Inside a robot's base a cable bundle, 40 mm across in a woven sleeve, rolls round the upright axis. Its upper leg must slide over a buffer without catching on it. Design what carries it there; we build 400 robots a year.

Heights count from the tops of two fixed ribs, angles from the midpoint between them. The ribs offer flat tops at radii 246 to 265, from 50° to 68° on each side, with M6 threads at radius 255.5, at ±54° and ±63°. The buffer passes 7 mm below the rib tops, inside radius 264. Up to height 28 a steel dog turns inside radius 241, and a plastic drum stands at radius 350.

The bundle's axis runs at radius 265 to 285, and the bundle comes up from below at either end. It presses down with up to 50 N. Some hose water gets in, and nobody looks in for years.

The sleeve rubs here for years, so the surface must be smooth and have no coating to wear off. I use stainless 304, laser-cut and polished.

The shape is an arc from radius 246 to 335 over ±30°, where the bundle slides. From there two narrow tails, 19 mm wide, run on to ±66° and lie on the ribs, with four holes for M6. Inside, 246 mm clears the dog by 5 mm.

At each end a 60 mm wide lip is bent down by 30° round a 6 mm inner radius, so that the rising bundle meets a slope instead of an edge. The lips begin at radius 268, because the bundle's lowest line runs at 265 to 285: if they began at 278, the sleeve would rub on cut edges over 13 of these 20 mm. The 3 mm left beside the tail are a slit, which lets the lip bend. The lips hang 14 mm below the rib tops, lower than the buffer's top, but they stay 4 mm outside its path. All edges but those of the screw holes are rounded to 1.5 mm, above and below: the sleeve crosses the slits, and the bundle reaches 20 mm inside its axis, so it also brushes the tails on its way up.

The tails settle the thickness. Half the load, 25 N, acts 230 mm from the rib's end. Even taken as a free cantilever, 4 mm sees 25 × 230 / (19 × 4² / 6) = 113 MPa, or 120 MPa with the edges rounded. At 3 mm, rounded alike, it would be 216 MPa, about the yield of 304.

The model, in CadQuery:

```python
"""Cable tray."""

import math
import cadquery as cq


def polar(radius, degrees):
    return radius * math.cos(math.radians(degrees)), radius * math.sin(math.radians(degrees))


CLEAR = {3: 3.4, 4: 4.5, 5: 5.5, 6: 6.6, 8: 9, 10: 11, 12: 13.5, 16: 17.5, 20: 22, 24: 26}  # ISO 273
TRAY_THICK = 4
TRAY_RADII = (246, 265, 335)
TRAY_HALF = 30
TRAY_TAIL = 66
TRAY_LIP, LIP_FLAT, LIP_RADIUS, LIP_ANGLE, LIP_LONG = (268, 328), 10, 6, 30, 28
TRAY_ROUND, TRAY_NOTCH = 1.5, 1  # on the edges that the sleeve rubs, and in the inner corners beside the lips
TRAY_SCREWS = [polar(sum(TRAY_RADII[:2]) / 2, side * angle) for side in (1, -1) for angle in (54, 63)]


def sector(inner, outer, half, radius):
    """A part of a ring about +x, with round corners."""
    return (
        cq.Workplane("XY")
        .moveTo(*polar(inner, -half))
        .lineTo(*polar(outer, -half))
        .threePointArc((outer, 0), polar(outer, half))
        .lineTo(*polar(inner, half))
        .threePointArc((inner, 0), polar(inner, -half))
        .close()
        .extrude(TRAY_THICK)
        .edges("|Z")
        .fillet(radius)
    )


def bend(radius, angle, along=0):
    """A point (y, z) of the lip, at this radius and angle of its bend, or further along its slope."""
    across, up = polar(radius, 90 - angle)
    dy, dz = polar(along, -angle)
    return LIP_FLAT + across + dy, -LIP_RADIUS + up + dz


inner, tail, outer = TRAY_RADII
near, far = TRAY_LIP
over = LIP_RADIUS + TRAY_THICK

lip = (
    cq.Workplane("YZ", origin=(near, 0, 0))
    .moveTo(-LIP_FLAT, 0)
    .lineTo(LIP_FLAT, 0)
    .threePointArc(bend(LIP_RADIUS, LIP_ANGLE / 2), bend(LIP_RADIUS, LIP_ANGLE))
    .lineTo(*bend(LIP_RADIUS, LIP_ANGLE, LIP_LONG))
    .lineTo(*bend(over, LIP_ANGLE, LIP_LONG))
    .lineTo(*bend(over, LIP_ANGLE))
    .threePointArc(bend(over, LIP_ANGLE / 2), (LIP_FLAT, TRAY_THICK))
    .lineTo(-LIP_FLAT, TRAY_THICK)
    .close()
    .extrude(far - near)
    .faces(">Y")
    .edges("<X or >X")
    .fillet(5)
    .rotate((0, 0, 0), (0, 0, 1), TRAY_HALF)
)
screws = cq.Workplane("XY").pushPoints(TRAY_SCREWS).circle(CLEAR[6] / 2).extrude(TRAY_THICK)

tray = (
    sector(inner, outer, TRAY_HALF, 5)
    .union(sector(inner, tail, TRAY_TAIL, 5))
    .union(lip)
    .union(lip.mirror("XZ"))
    .cut(screws)
)
notches = [polar(radius, side * TRAY_HALF) for radius in (tail, near, far) for side in (1, -1)]
corners = [
    tray.edges("|Z").edges(cq.selectors.NearestToPointSelector((*notch, TRAY_THICK / 2))).val()
    for notch in notches
]
tray = tray.newObject(corners).fillet(TRAY_NOTCH)
longest = sorted(tray.edges().vals(), key=lambda e: e.Length())[-2:]
tray = tray.newObject(longest).fillet(TRAY_ROUND)  # from the longest edge above and below it runs on round all smooth corners

result = tray
```
